Along each side of a gantry stage's granite table, one of these carries a guide rail and a linear motor's track. From the underside's middle, below the rail (x outward, y along, z up), M6 threads in the stone lie at x -43 and 29, nine each at 110 mm pitch, and 6 mm pins stand 6.5 mm up at y ±165. The rail, 20 wide and 880 long, with 0.5 mm chamfers along its foot, sits at z 175 on fifteen M5 screws at 60 mm; its blocks clear the seat by 4.6 mm, and it must run straight within 10 µm, where milling holds 20. The track, 924 x 75 mm, faces inward from x -13 at z 113, on 44 M4 screws (42 x 62 mm) and four 4 mm pins at y ±42 and ±420, z 144, and its coil pulls inward with 1.8 kN over 190 mm. End stops on M6 screws at x -14 and 10, z 162, take 4.4 kN, a scale lies at x 19, z 157, and a cable tray hangs on five M5 screws at z 89, 200 mm apart. 60 a year, all alike for both sides.

Stiffness between rail, track and stone decides this part. I mill it from 6061-T6 plate; 60 a year don't pay for a casting pattern, and there are screws on almost every face.

The section is a 91 mm wide, 20 mm thick foot under an upright wall. Behind the track the wall is 31 mm thick. Taken as that thin over its whole height, it bends 1,800 × 93³ / (3 × 69,000 × 472,000) = 0.015 mm at the track's middle under the coil's pull. The rail seat, 62 mm higher, moves 0.015 + 62 × 1,800 × 93² / (2 × 69,000 × 472,000) = 0.030 mm. That is more than the 10 µm allowed for straightness, but it travels with the coil, so it shifts the bridge's path sideways and hardly bends it. Pockets 58 mm wide give access to the outer screws and leave 52 mm ribs between them.

Milling can't give 10 µm, so the underside, rail seat and shoulder are ground. The shoulder is 3 mm high, which leaves 1.6 mm under the blocks. The wheel may leave a radius of 0.5 mm at most in its corner, which the rail's chamfer clears.

One dowel hole is 6.03 mm and locates. The other, 6.2 mm, lets the base be turned parallel before it is bolted. Threads at both ends let one piece serve either side. A raised band carries the scale; earth and tooling holes complete it.

The model, in CadQuery:

```python
"""Side base."""

import math
import cadquery as cq

UP = (0, 0, 1)
DOWN = (0, 0, -1)
RIGHT = (1, 0, 0)
LEFT = (-1, 0, 0)
BOTH = (-1, 1)


def row(count, pitch, middle=0):
    return [middle + (k - (count - 1) / 2) * pitch for k in range(count)]


PITCH = {3: 0.5, 4: 0.7, 5: 0.8, 6: 1, 10: 1.5, 16: 2, 20: 2.5}
CLEARANCE = {3: 3.4, 4: 4.5, 5: 5.5, 6: 6.6}
DOWEL_OUT = 7
LEAD_IN = 0.5
DOWEL_SLIP = 6.03
DOWEL_FREE = 6.2
PIN_L = 12
PIN_TIGHT = 3.98
LEG_Z = 100
LEG_L = 390
HEAD_PLATE_T = 27
SLAB_PAD_T = 3
SLAB_T = 150
SLAB_TOP = LEG_Z + LEG_L + HEAD_PLATE_T + SLAB_PAD_T + SLAB_T
RAIL = {20: (20, 17.5, 14.6, 5, 6, 9.5, 8.5, 880, 15), 15: (15, 15, 11, 4, 4.5, 7.5, 5.3, 1110, 19)}
RAIL_PITCH = 60
SHOULDER_H = 3
POLE = 21
TRACK_ROWS = {"Y": 62, "X": 40}
TRACK_POLES = {"Y": 22, "X": 28}
BASE_L, BASE_H = 950, 175
FOOT_IN, FOOT_OUT, BASE_FOOT = -52, 39, 20
STEP_IN, STEP_H = -35, 34
WALL_IN, TRACK_SEAT, WALL_OUT, BAND_OUT, BAND_Z = -23, -13, 18, 19, 140
RECESS_LOW, RECESS_HIGH, Y_TRACK_Z = 66, 152, 113
BOLT_PITCH, BOLTS = 110, 9
RIB_W, RIB_KNEE, RIB_SLOPE, RIB_R = 52, 40, 30, 6
RIB_TOP = RIB_KNEE + (FOOT_OUT - WALL_OUT) / math.tan(math.radians(RIB_SLOPE))
BASE_BOLTS = [(x, y, BASE_FOOT) for x in (-43, 29) for y in row(BOLTS, BOLT_PITCH)]
BASE_DOWELS = [(0, y, 0) for y in row(2, 3 * BOLT_PITCH)]  # under the rail: the first, not the bolts, locates the base; the second leaves room to turn it parallel
TOOLING_HOLES = [(BAND_OUT, y, 159) for y in row(2, 926)]
FOOT_HOLE = (FOOT_IN, -20, 12)
BASE_EARTH = [(-43, y, BASE_FOOT) for y in row(2, 916)]  # the rear one is used
STOP_MID = (WALL_IN + BAND_OUT) / 2
STOP_HOLES = [(x, 162) for x in row(2, 24, STOP_MID)]
TRAY_Z = 772
TRAY_BOLTS, TRAY_BOLT_DROP = row(5, 200), 13


def cut_at(part, points, tool):
    return part.cut(cq.Workplane("XY").pushPoints(points).eachpoint(lambda loc: tool.moved(loc)))


def drilled(part, points, out, d, deep):
    """Holes from places on a face, with out pointing out of it."""
    return cut_at(part, points, cq.Solid.makeCylinder(d / 2, deep, cq.Vector(0, 0, 0), cq.Vector(out) * -1))


def tapped(part, points, out, m, deep):
    """A thread, and its tap drill four pitches deeper."""
    part = drilled(part, points, out, m - PITCH[m], deep + 4 * PITCH[m])
    return drilled(part, points, out, m, deep)


def reamed(part, points, out, d, deep, pilot):
    part = drilled(part, points, out, round(d - 0.2, 1), pilot)
    part = drilled(part, points, out, d, deep)
    lead_in = cq.Solid.makeCone(d / 2 + LEAD_IN, d / 2, LEAD_IN, cq.Vector(0, 0, 0), cq.Vector(out) * -1)
    return cut_at(part, points, lead_in)


def rail_holes(size):
    return row(RAIL[size][8], RAIL_PITCH)


def track_holes(axis, segments=2):
    return [(a, b) for a in row(segments * TRACK_POLES[axis] // 2, 2 * POLE) for b in row(2, TRACK_ROWS[axis])]


def track_pins(axis, segments=2):
    """Two pins along one edge of each segment, so that it seats only one way round."""
    poles = TRACK_POLES[axis]
    return [(a, -TRACK_ROWS[axis] / 2) for at in row(segments, poles * POLE) for a in row(2, (poles - 4) * POLE, at)]


section = [(FOOT_IN, 0), (FOOT_OUT, 0), (FOOT_OUT, RIB_KNEE), (WALL_OUT, RIB_TOP), (WALL_OUT, BAND_Z), (BAND_OUT, BAND_Z), (BAND_OUT, BASE_H),
           (WALL_IN, BASE_H), (WALL_IN, RECESS_HIGH), (TRACK_SEAT, RECESS_HIGH), (TRACK_SEAT, RECESS_LOW), (WALL_IN, RECESS_LOW),
           (WALL_IN, STEP_H), (STEP_IN, STEP_H), (STEP_IN, BASE_FOOT), (FOOT_IN, BASE_FOOT)]
rail_w, rail_l = RAIL[20][0], RAIL[20][7]
base = cq.Workplane("XZ").polyline(section).close().extrude(BASE_L / 2, both=True)

# bolt pockets, which leave the ribs
pocket = (
    cq.Workplane("XY")
    .box(FOOT_OUT, BOLT_PITCH - RIB_W, RIB_TOP, centered=(False, True, False))
    .edges("|X")
    .fillet(RIB_R)
)
for y in row(BOLTS, BOLT_PITCH) + row(2, BASE_L):
    base = base.cut(pocket.translate((WALL_OUT, y, BASE_FOOT)))

# the rail's datum shoulder, ground with its seat
shoulder = (
    cq.Workplane("XY")
    .box(-rail_w / 2 - WALL_IN, rail_l, SHOULDER_H, centered=(False, True, False))
    .translate((WALL_IN, 0, BASE_H))
)
base = base.union(shoulder)

base = drilled(base, BASE_BOLTS, UP, CLEARANCE[6], BASE_FOOT)
base = reamed(base, BASE_DOWELS[:1], DOWN, DOWEL_SLIP, DOWEL_OUT + 1, DOWEL_OUT + 3)
base = drilled(base, BASE_DOWELS[1:], DOWN, DOWEL_FREE, DOWEL_OUT + 1)
base = tapped(base, [(0, y, BASE_H) for y in rail_holes(20)], UP, 5, 13)
base = tapped(base, [(TRACK_SEAT, y, Y_TRACK_Z + z) for y, z in track_holes("Y")], LEFT, 4, 11)
base = reamed(base, [(TRACK_SEAT, y, Y_TRACK_Z - z) for y, z in track_pins("Y")], LEFT, PIN_TIGHT, PIN_L / 2, PIN_L)
base = tapped(base, [FOOT_HOLE], LEFT, 4, 8)
base = tapped(base, BASE_EARTH, UP, 4, 9)
base = tapped(base, [(WALL_OUT, y, TRAY_Z - TRAY_BOLT_DROP - SLAB_TOP) for y in TRAY_BOLTS], RIGHT, 5, 11)
base = drilled(base, TOOLING_HOLES, RIGHT, 12, 3.5)
for s in BOTH:
    base = tapped(base, [(x, s * BASE_L / 2, z) for x, z in STOP_HOLES], (0, s, 0), 6, 15)

result = base
```
